Three 10.3 mm fuses sit on top of a 480 V control transformer, in an insulating carrier that keeps their live clips apart and off the earthed core; each is pushed in with up to 60 N and drawn with a puller, in a 40 °C cabinet. From the centre of the core's flat top, a 1.5 mm strap carries M4 studs 10 mm high at x = ±19.5; the fuses lie along y at x = 0 and ±19.5, 9.5 mm above the feet of their clips, which have 5 mm necks, 2.2 mm tapping screws at y = ±18.7 and ±24.8, and M5 wire screws in square nuts at ±32.5. The left fuse is plain, 38.1 mm long; the others are Class CC, with bodies up to 35.9 mm, and there a snap-in gate with its face at y = 17.05 must shut out plain fuses of 37.3 mm or more (40,000 carriers a year).

Live clips must stay apart and off the core, and each fuse must be located lengthwise. PBT-GF30 V0 insulates and is flame-retardant. All features draw straight up or down from the deck, so a two-plate mould without slides makes the block.

- **Barriers:** 2 mm thick and 20.5 mm above the deck, higher than the fuses' tops at 9.5 + 5.15 = 14.7 mm. A 13 mm notch admits the puller.
- **Plain bay:** stops 39.5 mm apart leave the fuse 1.4 mm of play.
- **Class CC bays:** the front stop at y = -19.25 leaves 36.3 mm to the gate, 0.4 mm over the longest body and 1 mm under the shortest plain fuse. Stops 15.5 mm high hold up a wrong fuse laid on them.
- **Wire screws:** the nuts drop into square pockets. Closed pods below, with 2 mm floors, keep the screw tips from the core and stand on it, so they take the screwdriver's push.
- **Studs:** their nuts sit in 11.5 mm wells, below the deck and clear of the fuses.

The model, in CadQuery:

```python
"""Fuse block."""

import cadquery as cq

DRAFT = 0.5
SIDES = (-1, 1)
STRAP_T = 1.5
NUT_PLAY = 0.2
BAY_PITCH, WALL_T = 19.5, 2
BAY_XS = [(i - 1) * BAY_PITCH for i in range(3)]
WALL_XS = [(i - 1.5) * BAY_PITCH for i in range(4)]
BLOCK_L, BLOCK_W, DECK_L = 80, 3 * BAY_PITCH + WALL_T, 76
DECK_Z, SKIRT_H, WALL_H, WALL_BEVEL, WALL_R, NOTCH_W = 14, 6.5, 20.5, (8, 7), 1.5, 13
RIB_T, RIB_H, RIB_GAP, SADDLE_H = 1.6, 13.5, (11, 13), 4
STOP_Y, STOP_H, STOP_GAP = 19.75, 10, 5.5  # the stops leave 1.4 over the fuse's length; their gap locates the clip and bars a 6.35 button
CC_STOP_Y, CC_STOP_H, CC_STOP_LEAD = 19.25, 15.5, (1, 2)  # Class CC bays: 36.3 from front stop to gate; a plain fuse lies on top, clear of the clip
WIRE_Y, POD_D, POD_BORE = 32.5, 8.5, 5.6
WIRE_NUT, SLIT_H = (8, 4), 0.8  # square nut DIN 557 M5
NUT_POCKET, POCKET_H = WIRE_NUT[0] + 2 * NUT_PLAY, WIRE_NUT[1] + NUT_PLAY
KEY_Y, KEY = 23, (2.5, 4)
FIX_YS, BOSS_D, BOSS_H, PILOT_D, PILOT_H = (18.7, 24.8), 4.8, 9.5, 1.8, 8
WELL_D, WELL_BORE, WELL_FLOOR, STUD_HOLE, STUD_RELIEF = 15, 11.5, 3, 4.5, (6, 1)
STUD_XS, WELL_Z = (BAY_XS[0], BAY_XS[2]), STRAP_T + WELL_FLOOR
LEAF_Y = 9.5
GATE_T = 2.5
GATE_SLOT = 7
RAMP_W = 13
GATE_PLAY = 0.2
GATE_Y = STOP_Y - GATE_PLAY - GATE_T / 2
PRONG_X = 7


def pad(spots, size, height, z=0):
    """A drafted pad or pocket at each spot, up or down from z; size is a diameter or (length, width)."""
    root = cq.Workplane("XY", origin=(0, 0, z)).pushPoints(spots)
    outline = root.rect(*size) if isinstance(size, tuple) else root.circle(size / 2)
    return outline.extrude(height, taper=DRAFT)


def pairs(xs, y):
    return [(x, s * y) for x in xs for s in SIDES]


top, end = DECK_Z + WALL_H, BLOCK_L / 2
fixings = [spot for y in FIX_YS for spot in pairs(BAY_XS, y)]
studs = [(x, 0) for x in STUD_XS]

# barriers, with a notch for the fuse puller
bevel = (
    cq.Workplane("YZ")
    .polyline([(end, top - WALL_BEVEL[1]), (end, top), (end - WALL_BEVEL[0], top)])
    .close()
    .extrude(BLOCK_W, both=True)
)
block = (
    pad(pairs(WALL_XS, (BLOCK_L + NOTCH_W) / 4), (WALL_T, (BLOCK_L - NOTCH_W) / 2), WALL_H, DECK_Z)
    .cut(bevel)
    .cut(bevel.mirror("XZ"))
    .edges("|X")
    .edges(">Z")
    .fillet(WALL_R)
)

# cross ribs beside the notch, and the fuses' end stops; those of the Class CC bays are high, with a lead-in at the front
block = block.union(pad(pairs([0], (NOTCH_W + RIB_T) / 2), (BLOCK_W, RIB_T), RIB_H, DECK_Z))
for x in BAY_XS:
    saddle = (
        cq.Workplane("XZ", origin=(x, 0, DECK_Z))
        .polyline([
            (-RIB_GAP[0] / 2, SADDLE_H),
            (RIB_GAP[0] / 2, SADDLE_H),
            (RIB_GAP[1] / 2, RIB_H),
            (-RIB_GAP[1] / 2, RIB_H),
        ])
        .close()
        .extrude(LEAF_Y, both=True)
    )
    block = block.cut(saddle)
for s in SIDES:
    xs, stop = [x + s * (BAY_PITCH + STOP_GAP) / 4 for x in BAY_XS], ((BAY_PITCH - STOP_GAP) / 2, WALL_T)
    cc_stops = [(x, y) for x in xs[1:] for y in (STOP_Y + WALL_T / 2, -CC_STOP_Y - WALL_T / 2)]
    block = block.union(pad(pairs(xs[:1], STOP_Y + WALL_T / 2), stop, STOP_H, DECK_Z))
    block = block.union(pad(cc_stops, stop, CC_STOP_H, DECK_Z))
for x in BAY_XS[1:]:
    lead = (
        cq.Workplane("YZ", origin=(x, -CC_STOP_Y, DECK_Z + CC_STOP_H))
        .polyline([(0, 0), (-CC_STOP_LEAD[0], 0), (0, -CC_STOP_LEAD[1])])
        .close()
        .extrude(RAMP_W / 2, both=True)
    )
    block = block.cut(lead)

# deck and skirts
block = (
    block.union(pad([(0, 0)], (BLOCK_W, DECK_L), -WALL_T, DECK_Z))
    .union(pad([(x, 0) for x in WALL_XS], (WALL_T, BLOCK_L), -SKIRT_H, DECK_Z))
    .union(pad(pairs([0], (DECK_L - WALL_T) / 2), (BLOCK_W, WALL_T), -SKIRT_H, DECK_Z))
    .cut(pad(pairs([WALL_XS[0], WALL_XS[-1]], KEY_Y), (2 * WALL_T, KEY[0]), KEY[1], DECK_Z - SKIRT_H))
)

# closed pods with nut pockets under the wire screws, bosses for the clips' screws, wells for the studs' nuts
block = (
    block.union(pad(pairs(BAY_XS, WIRE_Y), POD_D, -DECK_Z, DECK_Z))
    .union(pad(pairs(BAY_XS, WIRE_Y), (DECK_L - 2 * WIRE_Y,) * 2, -POCKET_H - RIB_T, DECK_Z))
    .union(pad(fixings, BOSS_D, -BOSS_H, DECK_Z))
    .union(pad(studs, WELL_D, STRAP_T - DECK_Z, DECK_Z))
    .cut(pad(pairs(BAY_XS, WIRE_Y), POD_BORE, WALL_T - DECK_Z, DECK_Z))
    .cut(pad(pairs(BAY_XS, WIRE_Y), (NUT_POCKET, NUT_POCKET), -POCKET_H, DECK_Z))
    .cut(pad(pairs(BAY_XS, DECK_L / 2), (NUT_POCKET, NUT_POCKET), -SLIT_H, DECK_Z))
    .cut(pad(fixings, PILOT_D, -PILOT_H, DECK_Z))
    .cut(pad(studs, WELL_BORE, WELL_Z - DECK_Z, DECK_Z))
    .cut(pad(studs, STUD_HOLE, WELL_FLOOR, STRAP_T))
    .cut(pad(studs, *STUD_RELIEF, STRAP_T))
)

# slots for the gates' prongs
slot = (PRONG_X + GATE_PLAY - GATE_SLOT / 2, GATE_T + 2 * GATE_PLAY)
slots = (
    cq.Workplane("XY", origin=(0, 0, DECK_Z))
    .pushPoints([(x + s * (GATE_SLOT + slot[0]) / 2, GATE_Y) for x in BAY_XS[1:] for s in SIDES])
    .rect(*slot)
    .extrude(-WALL_T)
)
result = block.cut(slots)
```
